Design the sheet from which a servomotor's stator core is stacked, 42 mm long, with nine coils of 71 turns of 0.5 mm wire, one to a tooth. A six-pole magnet rotor, 33.2 mm over its wrap, turns inside at up to 6000 r/min and 3.8 N m; outside is an aluminium frame with a 56 H6 bore that reaches 100 °C, and a 2 mm dowel enters radially from the frame, its tip 27.2 mm from the axis, to stop the core from turning. At 30,000 motors a year and 120 sheets in each, 3.6 million are wanted.

Winding decides the shape. In a closed ring the wire must pass a narrow slot mouth, so this ring opens. Slits part the teeth, and eight bridges, 0.45 mm thick at the rim, act as hinges. The ninth joint is cut through and is welded after winding. The slits are sheared without scrap and pressed back flat, so the closed yoke has almost no air gaps.

The sheet is 0.35 mm M270-35A, stamped in a progressive die. A 34 mm bore leaves 0.4 mm to the rotor. Teeth are 6.2 mm wide, the yoke at least 3 mm except at the hinge slots and the seam's notch, and the slot mouths 2.2 mm.

The outside is 56.07 to 56.16 mm, for a shrink fit. Warming to 100 °C costs about 0.05 mm of it, as much as the loosest fit has, so the dowel must hold as well. It enters a rim notch 2.1 mm wide and 1.1 deep, one of which lies behind each tooth. The seam's notch is 1.4 mm wide, too narrow for the dowel.

The part in CadQuery (millimetres):

```python
"""Stator lamination. Nine teeth, hinged on thin bridges at the rim: the stack is opened out straight, wound, rolled shut and welded at its one seam."""

import math
import cadquery as cq

FRAME_BORE = 56
SHEET = 0.35
STATOR_D = FRAME_BORE + 0.1
STATOR_BORE = 34
TEETH = 9
FIRST_TOOTH = 10
TOOTH_W = 6.2
TIP_BACK = 17.7  # along a tooth: back of its tip
YOKE_FACE = 24.5  # along a tooth: face of the yoke
SLOT_FLOOR = 24.8
SLOT_MOUTH = 2.2
RIM_NOTCH = (2.1, 1.1)  # width, depth: for the weld seams and the dowel
HINGE = (27.3, 1.6, 0.6)  # radius, length and width of the slot that leaves a bridge at the rim
SLIT = 0.02  # sheared without scrap
SEAM_ANGLE = 270
SEAM_NOTCH_W = 1.4  # too narrow for the dowel


def polar(radius, angle):
    return radius * math.cos(math.radians(angle)), radius * math.sin(math.radians(angle))


TOOTH_ANGLES = [FIRST_TOOTH + 360 * k / TEETH for k in range(TEETH)]
SLOT_ANGLES = [angle + 180 / TEETH for angle in TOOTH_ANGLES]
HINGE_ANGLES = [angle for angle in SLOT_ANGLES if angle != SEAM_ANGLE]
RIM_NOTCHES = [(angle, RIM_NOTCH[0]) for angle in TOOTH_ANGLES] + [(SEAM_ANGLE, SEAM_NOTCH_W)]


def beside(along, across):
    """A point given along and across a tooth, seen from the slot next to it, which lies on the x axis."""
    cos, sin = polar(1, 180 / TEETH)
    return along * cos + across * sin, along * sin - across * cos


def slot_side(inset=0):
    """The corners of one side of a slot: root of the tip, root of the tooth, end of the floor."""
    cos, sin = polar(1, 180 / TEETH)
    flank, yoke = TOOTH_W / 2 + inset, YOKE_FACE - inset
    return [beside(TIP_BACK + inset, flank), beside(yoke, flank), beside(yoke, (SLOT_FLOOR - inset - yoke * cos) / sin)]


def both_sides(side):
    return [(x, -y) for x, y in side] + side[::-1]


def slot_outline():
    cos, sin = polar(1, 180 / TEETH)
    return both_sides([(STATOR_BORE / 2 - 1, SLOT_MOUTH / 2), beside(TIP_BACK, (TIP_BACK * sin - SLOT_MOUTH / 2) / cos), *slot_side()])


def turned(tool, angle):
    return tool.rotate((0, 0, 0), (0, 0, 1), angle)


radius, length, width = HINGE
lamination = cq.Workplane("XY").circle(STATOR_D / 2).circle(STATOR_BORE / 2).extrude(SHEET)

slot = cq.Workplane("XY").polyline(slot_outline()).close().extrude(SHEET)
slit = (
    cq.Workplane("XY")
    .box(radius - YOKE_FACE, SLIT, SHEET, centered=(False, True, False))
    .translate((YOKE_FACE, 0, 0))
)
for angle in SLOT_ANGLES:
    lamination = lamination.cut(turned(slot, angle)).cut(turned(slit, angle))

hinge = cq.Workplane("XY").center(radius, 0).slot2D(length, width, 90).extrude(SHEET)
for angle in HINGE_ANGLES:
    lamination = lamination.cut(turned(hinge, angle))

for angle, across in RIM_NOTCHES:
    notch = (
        cq.Workplane("XY")
        .box(2 * RIM_NOTCH[1], across, SHEET, centered=(True, True, False))
        .edges("|Z")
        .fillet(0.2)
        .translate((STATOR_D / 2, 0, 0))
    )
    lamination = lamination.cut(turned(notch, angle))

result = lamination
```
